Rear cover for a servo motor's encoder. It keeps out dust and spray, and comes off for service. Datum is its rim, on the motor's axis; heights run away from the motor.

The motor's rear bracket is 60 mm across, with two ribs above and two below, 9.5 to 13.7 mm each side of the middle; continue that outline. A 1 mm rubber gasket lies under the rim and should be squeezed to 0.8. Inside it, a raised face 55.6 mm across stands 1.2 mm above the rim, with M3 threads at radius 24, at 45° and 225°, anticlockwise from the right as seen from behind the motor.

Leave room for a 47 mm board up to 13.3 mm, notched for those screws, its plug up to 17.5 at radius 20, and a central screw head up to 17.9. A 6 mm lead leaves downward through an M10 x 1 gland, 13 mm across flats, on an axis 8 mm from the rim. 2,000 a year.

A 2 mm shell with ribs running over a rounded end suits die casting in A380. The rim lies on the parting and the walls have draft, so the dome leaves the die without slides.

The gasket must not be crushed by a heavy hand. Two columns inside therefore stand on the bracket's raised face, 1.2 mm above the rim. When they touch, the gasket is at 0.8 mm and the screws pull metal on metal. Each column is a well, open at the outside, with a 2.5 mm floor for an M3 x 8. Since that hole leads inside, a copper washer seals under each head.

The dome is 21 mm high. Its inside ends at 19, which clears the screw on the axis by 1.1 mm.

The wall is too thin for the gland's thread, so a pad thickens it below and gives the hexagon a flat seat, 32 mm from the axis. Its hole is drilled and tapped in a jig. The small dimple in the top of one rib also lies across the die's pull, and is drilled after casting.

CAD program (CadQuery, mm):

```python
"""Dome."""

import math
import cadquery as cq

CLEAR = {2: 2.4, 3: 3.4, 4: 4.5, 5: 5.5, 6: 6.6}  # ISO 273 medium
POINT = math.tan(math.radians(31))  # depth of a 118 degree drill point for each mm of radius
DOME_GAP = 0.8
DIE_DRAFT = 1
CORE_DRAFT = 3
BODY_R, FLANK_OFFSET, RIB_IN, RIB_OUT = 30, 3.5, 9.5, 13.7
DOME_L = 21
BRACKET_ROOM_D = 50.5
DOME_R, DOME_WALL = 14.5, 2
DIMPLE_D, DIMPLE_DEPTH, DIMPLE_AT = 1.6, 0.5, (-12, BODY_R, 5)
DOME_PILOT_H = 2
DOME_SCREW_R = 24
DOME_SCREW_ANGLES = (45, 225)
COLUMN_D = 9
COLUMN_BORE = 6.2
COLUMN_FLOOR = 2.5
GLAND_D = 10
GLAND_IN = 7
GLAND_PAD_W = 15
ENCODER_GLAND = (32, 8)
COLUMN_FOOT = DOME_PILOT_H - DOME_GAP


def polar(radius, angle, centre=(0, 0)):
    return centre[0] + radius * math.cos(math.radians(angle)), centre[1] + radius * math.sin(math.radians(angle))


def slope(angle):
    return math.tan(math.radians(angle))


DOME_HOLES = [polar(DOME_SCREW_R, angle) for angle in DOME_SCREW_ANGLES]


def flank_tangent(radius, rib_out):
    """Where the straight side of a rib runs into the round flank."""
    lean = math.atan2(radius, rib_out + FLANK_OFFSET) - math.acos((radius + FLANK_OFFSET) / math.hypot(radius, rib_out + FLANK_OFFSET))
    return polar(radius + FLANK_OFFSET, math.degrees(lean), (-FLANK_OFFSET, 0))


def motor_outline(z, radius=BODY_R, narrow=0.0):
    """The motor's section at z: round, with two ribs above and two below. narrow comes off each side of a rib."""
    rib_in, rib_out = RIB_IN + narrow, RIB_OUT - narrow
    foot, (x, y) = math.sqrt(radius**2 - rib_in**2), flank_tangent(radius, rib_out)
    return (
        cq.Workplane("XY", origin=(0, 0, z))
        .moveTo(x, -y)
        .threePointArc((radius, 0), (x, y))
        .lineTo(rib_out, radius)
        .lineTo(rib_in, radius)
        .lineTo(rib_in, foot)
        .threePointArc((0, radius), (-rib_in, foot))
        .lineTo(-rib_in, radius)
        .lineTo(-rib_out, radius)
        .lineTo(-x, y)
        .threePointArc((-radius, 0), (-x, -y))
        .lineTo(-rib_out, -radius)
        .lineTo(-rib_in, -radius)
        .lineTo(-rib_in, -foot)
        .threePointArc((0, -radius), (rib_in, -foot))
        .lineTo(rib_in, -radius)
        .lineTo(rib_out, -radius)
        .close()
        .val()
    )


def gland_seat(gland):
    """The face that a gland bears on: under the piece, and leaning with the draft. Its Y runs along the piece."""
    reach, z = gland
    return cq.Plane(origin=(0, z * slope(DIE_DRAFT) - reach, z), xDir=(1, 0, 0), normal=(0, -1, slope(DIE_DRAFT)))


def gland_pad(gland, start, end):
    """The round-topped pad under a gland, from z = start to end."""
    half, lean, reach = GLAND_PAD_W / 2, slope(DIE_DRAFT), GLAND_PAD_W
    room = cq.Workplane("XY", origin=(0, 0, start)).box(4 * BODY_R, 4 * BODY_R, end - start, centered=(True, True, False))
    return (
        cq.Workplane(gland_seat(gland))
        .moveTo(half, 0)
        .threePointArc((0, half), (-half, 0))
        .lineTo(-half - reach * lean, -reach)
        .lineTo(half + reach * lean, -reach)
        .close()
        .extrude(BRACKET_ROOM_D / 2 - 1 - gland[0])
        .intersect(room)
    )


def dome_body():
    """The outside: a short drafted skirt, then the section rounded over to a flat end, with the ribs running on."""
    first, last = CORE_DRAFT, 87
    skirt = DOME_L - DOME_R * (math.sin(math.radians(last)) - math.sin(math.radians(first)))
    drop = skirt * slope(DIE_DRAFT)
    sections = []
    for k in range(9):
        angle = math.radians(first + (last - first) * k / 8)
        z = skirt + DOME_R * (math.sin(angle) - math.sin(math.radians(first)))
        radius = BODY_R - drop - DOME_R * (math.cos(math.radians(first)) - math.cos(angle))
        sections.append(motor_outline(z, radius, drop + (z - skirt) * slope(2 * DIE_DRAFT)))
    return (
        cq.Workplane(obj=cq.Solid.makeLoft([motor_outline(0), sections[0]], True))
        .union(cq.Workplane(obj=cq.Solid.makeLoft(sections)))
        .union(gland_pad(ENCODER_GLAND, 0, DOME_L))
    )


def dome_room():
    """The inside, less the two screw columns."""
    radius, height = BODY_R - DOME_WALL, DOME_L - DOME_WALL
    room = (
        cq.Workplane(obj=cq.Solid.makeCone(radius, radius - height * slope(CORE_DRAFT) / 2, height))
        .edges(">Z")
        .fillet(DOME_R - DOME_WALL)
    )
    width = COLUMN_D + 1.2
    for angle in DOME_SCREW_ANGLES:
        # a boss that is tied to the wall outside it
        column = (
            cq.Workplane("XY")
            .moveTo(*polar((DOME_SCREW_R + BODY_R) / 2, angle))
            .slot2D(BODY_R - DOME_SCREW_R + width, width, angle)
            .extrude(DOME_L - COLUMN_FOOT, taper=CORE_DRAFT / 2)
            .mirror("XY")
            .translate((0, 0, DOME_L))
        )
        room = room.cut(column)
    return room


dome = dome_body().cut(dome_room())

# The two wells in which the dome's screws lie
floor = COLUMN_FOOT + COLUMN_FLOOR
for x, y in DOME_HOLES:
    well = cq.Solid.makeCone(
        COLUMN_BORE / 2,
        COLUMN_BORE / 2 + (DOME_L - floor) * slope(CORE_DRAFT) / 2,
        DOME_L - floor,
        pnt=cq.Vector(x, y, floor),
    )
    dome = dome.cut(cq.Workplane(obj=well))

screw_holes = (
    cq.Workplane("XY", origin=(0, 0, COLUMN_FOOT))
    .pushPoints(DOME_HOLES)
    .circle(CLEAR[3] / 2)
    .extrude(COLUMN_FLOOR)
)
gland_thread = cq.Workplane(gland_seat(ENCODER_GLAND)).circle(GLAND_D / 2).extrude(GLAND_IN + 1, both=True)
dimple = (
    cq.Workplane("XY", origin=DIMPLE_AT)
    .polyline([(0, 0), (DIMPLE_D / 2, 0), (DIMPLE_D / 2, -DIMPLE_DEPTH), (0, -DIMPLE_DEPTH - DIMPLE_D / 2 * POINT)])
    .close()
    .revolve(360, (0, 0, 0), (0, 1, 0))
)

result = dome.cut(screw_holes).cut(gland_thread).cut(dimple)
```
